- Pivot for one end of a small gas spring, whose eye rocks through up to 30° as a rover's wheel link moves.
- Eye: 8.1 mm bore, 10 mm wide. The spring's body is 15 mm in diameter, centred on the eye, and must clear the flat plate beside it by at least 2 mm.
- An M5 screw goes through the part into a thread in that plate, with a washer of 10 mm outside diameter under its head.
- The eye must turn freely with the screw tight.
- Load: 550 N across the pivot.
- Greased at assembly, then left in dust.
- Four a year, two in each rover.

To turn freely under a tight screw, the eye needs a journal slightly longer than itself. The journal is 8 mm across and 10.4 mm long, so the washer clamps on its end and the eye keeps 0.4 mm of play.

A collar 5 mm thick puts the eye's middle 10.2 mm from the plate. The spring's body, 7.5 mm in radius, then clears the plate by 2.7 mm.

The load acts at that distance: 550 N x 10.2 mm = 5.6 Nm, which tries to tip the sleeve. The collar is 12 mm wide to give it a broad foot, held down by the M5 screw in the 5.2 mm bore. Pressure in the eye is 550 N / (8 x 10) mm² = 7 MPa, light for greased steel.

Stainless 303 turns easily and doesn't rust under the eye. The collar is faced in a second chucking, so that it sits square.

The part in OpenSCAD (millimetres):

```openscad
// Eye sleeve.

$fn = 96;

EYE_W = 10;
EYE_PIN = 8;
EYE_COLLAR = [12, 5];
EYE_PLAY = 0.4;
EYE_SLEEVE_L = EYE_COLLAR[1] + EYE_W + EYE_PLAY;
EYE_BORE = 5.2;
CHAMFER = 0.3;

// A cylinder with chamfered ends.
module turned(d, h, bottom = 0, top = 0) {
    rotate_extrude()
        polygon([
            [0, 0],
            [d / 2 - bottom, 0],
            [d / 2, bottom],
            [d / 2, h - top],
            [d / 2 - top, h],
            [0, h]
        ]);
}

difference() {
    union() {
        turned(EYE_COLLAR[0], EYE_COLLAR[1], bottom = CHAMFER, top = CHAMFER);
        translate([0, 0, 1])
            turned(EYE_PIN, EYE_SLEEVE_L - 1, top = CHAMFER);
    }
    translate([0, 0, -1])
        cylinder(d = EYE_BORE, h = EYE_SLEEVE_L + 2);
}
```
